Eight of these join a wheel's rim to its middle and must also centre it. Take the wheel's axis and the plane shared by the rim's edge and a circuit board as datum. M3 screws hold the part at 10 and 46.3 mm radius. Inside that plane, the central carrier has a true edge at 13 mm radius, from 1.2 to 3.7 mm deep, reached through a board slot 6.6 mm wide that ends at 14.5 mm radius. The rim has a round boss, 6 mm across, at each outer screw; only the tips of these bosses are bored true, to 43.6 mm radius and 2 mm deep, each over a width of about 2.5 mm. The board ends at 40 mm. Outside the plane, transistors stand 5.1 mm high between 17.5 and 36.5 mm radius, under one of the eight a lithium cell stands 4 mm high between 27.5 and 38.5 mm, and screw ends reach 8.3 mm; the wheel must be able to lie on these parts. The worst load is 1.9 N along the axle at the outer screw. 120 a year.

The part is a bridge with two stops. Its crown stands 8.5 mm out, just beyond the screw ends, so the wheel rests on it. The crown is 2.5 mm thick, which leaves 0.9 mm over the transistors. At rest, the outer leg clears the cell's outer edge, which is rounded to 1 mm, by 0.6 mm.

A tenon passes through the board's slot and bears on the carrier at 13 mm. A lip bears in the rim at 43.6 mm. Both are milled in one set-up, so all spokes have the same length between them and eight of them centre the rim. The screw holes can then be an easy 3.3 mm.

I print it in ABS, lying on its side, so that the beads run through both bends and are not pulled apart layer from layer. It is 6 mm wide. The inner leg is thinnest, about 2 mm; with a lever of 32 mm it sees 1.9 × 32 / 4.0 = 15 MPa. The feet are 3 mm thick.

The part in FreeCAD (millimetres):

```python
"""Spoke."""

import FreeCAD as App
import Part
from FreeCAD import Vector

LEAD_IN = 0.3
OUTER_SCREW_R = 46.3
REGISTER_R = 43.6
SPOKE_W, FOOT_T, CROWN_T, SPOKE_RISE, SPOKE_BEND_R = 6, 3, 2.5, 8.5, 1.5
SPOKE_END_R, INNER_SCREW_R, SPOKE_EDGE = 49.3, 10, 0.4
SPOKE_OUTER_FACE = (42.9, 38.5, 16.6, 13.6)
SPOKE_INNER_FACE = (41.9, 37.2, 18, 14.3)
LIP_H = 1.6
TENON_H = 3.2
SCREW_HOLE_D = 3.3
CARRIER_D = 26


def rib(r0, r1, height):
    return [
        (r1, 0), (r1, height - LEAD_IN), (r1 - LEAD_IN, height),
        (r0 + LEAD_IN, height), (r0, height - LEAD_IN), (r0, 0),
    ]


start, under = INNER_SCREW_R - SPOKE_W / 2, CROWN_T - SPOKE_RISE
outer = list(zip(SPOKE_OUTER_FACE, (-FOOT_T, -SPOKE_RISE, -SPOKE_RISE, -FOOT_T)))
inner = list(zip(SPOKE_INNER_FACE, (0, under, under, 0)))
lip = rib(SPOKE_INNER_FACE[0], REGISTER_R, LIP_H)
tenon = rib(CARRIER_D / 2, SPOKE_INNER_FACE[-1], TENON_H)

side = [
    (start, 0), (start, -FOOT_T), *outer[::-1], (SPOKE_END_R, -FOOT_T), (SPOKE_END_R, 0),
    *lip, *inner[1:-1], *tenon, (start, 0),
]
profile = Part.makePolygon([Vector(x, -SPOKE_W / 2, z) for x, z in side])
spoke = Part.Face(profile).extrude(Vector(0, SPOKE_W, 0))

bends = [e for e in spoke.Edges
         if abs(e.CenterOfMass.y) < 1e-4 and e.CenterOfMass.z < -FOOT_T - 1]
spoke = spoke.makeFillet(SPOKE_BEND_R, bends)

corners = [e for e in spoke.Edges
           if abs(e.CenterOfMass.x - start) < 1e-4 and abs(abs(e.CenterOfMass.y) - SPOKE_W / 2) < 1e-4]
spoke = spoke.makeChamfer(SPOKE_W / 4, corners)

flanks = [e for e in spoke.Edges if abs(abs(e.CenterOfMass.y) - SPOKE_W / 2) < 1e-4]
spoke = spoke.makeChamfer(SPOKE_EDGE, [e for e in flanks if e.CenterOfMass.z < -FOOT_T + 1e-4])

for r in (INNER_SCREW_R, OUTER_SCREW_R):
    spoke = spoke.cut(Part.makeCylinder(SCREW_HOLE_D / 2, FOOT_T + 2, Vector(r, 0, -FOOT_T - 1)))

result = spoke
Part.show(result)
```
